Background: a rover's wheel upright hangs on two arms, and this is the upper. The spring and damper pass straight through it on their way to the arm below.

What it meets, measured from its inner pivot:
- a lug 45 mm wide at 0 and at 136.75 mm, the first 15 mm thick and the second 22 mm, each held between two flanged plastic bushes (8 mm outside, flange 12 × 1 mm) on a 6 mm screw;
- the shock, leaning outward as it goes down. At full droop its 26 mm spring crosses the arm's mid-plane at 64 mm, 58 degrees off square. At full bump a 30 mm collar crosses at 50 mm, 48 degrees off square and up to 5 mm off the middle.

It carries 0.8 kN along its length and 350 N fore and aft at the outer pivot, outdoors. We need 800 a year.

The shock takes the middle, so the arm becomes an open frame, milled from 15 mm 6061 bar. Its window runs from 20 to 99 mm and is 47.2 mm wide, which leaves about 4 mm beside the collar.

The outer cross web is the tight spot. At full droop the slanting spring reaches about 100 mm at the arm's underside, so a web of full thickness would touch it. I thin the web to 5 mm from below and keep it at the top, where the spring lies further in.

Without a diagonal, the two sides bend under the fore-and-aft load: 175 N each over half the 79 mm window is 6.9 N m, or 39 MPa on 8.4 × 15 mm. No brace is needed.

The forks leave 0.1 mm of play at each bush flange. The ends are rounded about the pivots, so they keep their distance from the body as the arm swings.

The model, in OpenSCAD:

```openscad
/* Upper arm. */

$fn = 96;

INNER_PIVOT = 45;  // from the middle, across
OUTER_PIVOT = 160;
ARM_DROP = 74;  // from inner to outer pivot, as the rover stands under its deck
ARM_L = sqrt(pow(OUTER_PIVOT - INNER_PIVOT, 2) + pow(ARM_DROP, 2));
ARM_W = 64;
ARM_T = 15;
FORK_W = 47.2;
BUSH_D = 8;
FORK_DEPTH = 12;
CROSS_BAR = 8;
CORNER_R = 3.5;
WEB_FROM = 99;
WEB_TO = 118;
WEB_T = 5;

FORK = FORK_W / 2;
BAY_FROM = FORK_DEPTH + CROSS_BAR;
eps = 0.1;

// Side view of an arm, rounded about its pivots, with the seats of its bushes.
module arm_side() {
    difference() {
        hull()
            for (x = [0, ARM_L])
                translate([x, 0]) circle(d = ARM_T);
        for (x = [0, ARM_L])
            translate([x, 0]) circle(d = BUSH_D);
    }
}

// A bar between the two arms, flared into them with CORNER_R; its ends sink into the arms by eps.
module cross_member(from, to) {
    difference() {
        translate([from - CORNER_R, -FORK - eps])
            square([to - from + 2 * CORNER_R, FORK_W + 2 * eps]);
        for (x = [from - CORNER_R, to + CORNER_R])
            hull()
                for (y = [-1, 1] * (FORK - CORNER_R))
                    translate([x, y]) circle(r = CORNER_R);
    }
}

// Open frame; the shock passes through its window. x runs from the inner pivot.
module upper_arm() {
    for (y = [-FORK, ARM_W / 2])
        translate([0, y, 0])
            rotate([90, 0, 0])
                linear_extrude(ARM_W / 2 - FORK) arm_side();

    translate([0, 0, -ARM_T / 2])
        linear_extrude(ARM_T) cross_member(FORK_DEPTH, BAY_FROM);

    translate([0, 0, ARM_T / 2 - WEB_T])
        linear_extrude(WEB_T) cross_member(WEB_FROM, WEB_TO);
}

upper_arm();
```
